- Half of a closure that holds the patient's forefoot on a moving foot plate. One per foot, 120 a year.
- The plate is 110 mm wide and 12 mm thick. Datum: an M5 screw in the middle of its edge, with a 15 mm washer.
- The other half starts from the same place on the opposite edge. It is 38 mm wide, reaches 155 mm from its screw and has hooks on its upper face. This half closes over it.
- Feet measure up to 240 mm over the top, from screw to screw. The halves must then still overlap by 50 mm.
- Load: about 100 N, as the ankle swings the foot up and down.
- A therapist opens and closes it for every patient, often with one hand. It touches socks or skin.

The two halves and the overlap set the length: 240 + 50 - 155 = 135 mm from the screw at the least. I make it 163 mm, which still closes with 50 mm of overlap on a foot of 268 mm from screw to screw.

It is 2 mm loop webbing, with its pile on the underside to take the other half's hooks, and 38 mm wide like the half it covers, so no hooks stand out beside it to scratch the patient. The laser cuts it and melts the edges in the same pass, so they don't fray and need no hem. The corners are rounded to 3 mm.

A 5.5 mm hole takes the screw, with 8 mm of webbing beyond its centre, and the washer spreads the pull over the weave. The strap is then set over a form, so that it stands up beside the plate and bends over the foot by itself. Its bends are 2 mm further out than the other half's, so it lies on top, and one hand can close it.

The model, in CadQuery:

```python
"""Toe strap, drawn on its side: the screw is at the origin, x runs up from it, and z runs in across the plate."""

import cadquery as cq

WEBBING_T = 2
FOOT_T = 12
FOOT_W = 110
FOOT_STRAPS = ((-56, 42), (-108, 30))
CLEAR = {3: 3.4, 4: 4.5, 5: 5.5, 6: 6.6, 8: 9, 10: 11, 12: 13.5, 14: 15.5}

FOOT_STRAP_BEND = 20
height = FOOT_STRAPS[1][1]
over = True

t, r = WEBBING_T, FOOT_STRAP_BEND
leg, far = height + FOOT_T / 2 - r + t * over, r + (t if over else -t)
outside = leg + r + t  # outer face of the upright
first = t + r  # the upright runs from here
second = first + FOOT_W - 2 * r  # to here
top = second + far + t
bend_end = outside - t - far
tip = bend_end - 6

strap = (
    cq.Workplane("XZ")
    .moveTo(-8, 0)
    .lineTo(leg, 0)
    .tangentArcPoint((outside, first), relative=False)
    .lineTo(outside, second)
    .tangentArcPoint((bend_end, top), relative=False)
    .lineTo(tip, top)
    .lineTo(tip, top - t)
    .lineTo(bend_end, top - t)
    .tangentArcPoint((outside - t, second), relative=False)
    .lineTo(outside - t, first)
    .tangentArcPoint((leg, t), relative=False)
    .lineTo(-8, t)
    .close()
    .extrude(19, both=True)
)

# round the corners at both ends
strap = strap.edges("|Z").filter(lambda e: e.Length() < 2 * t).fillet(3)

# screw hole
strap = strap.cut(cq.Workplane("XY").circle(CLEAR[5] / 2).extrude(t))

result = strap
```
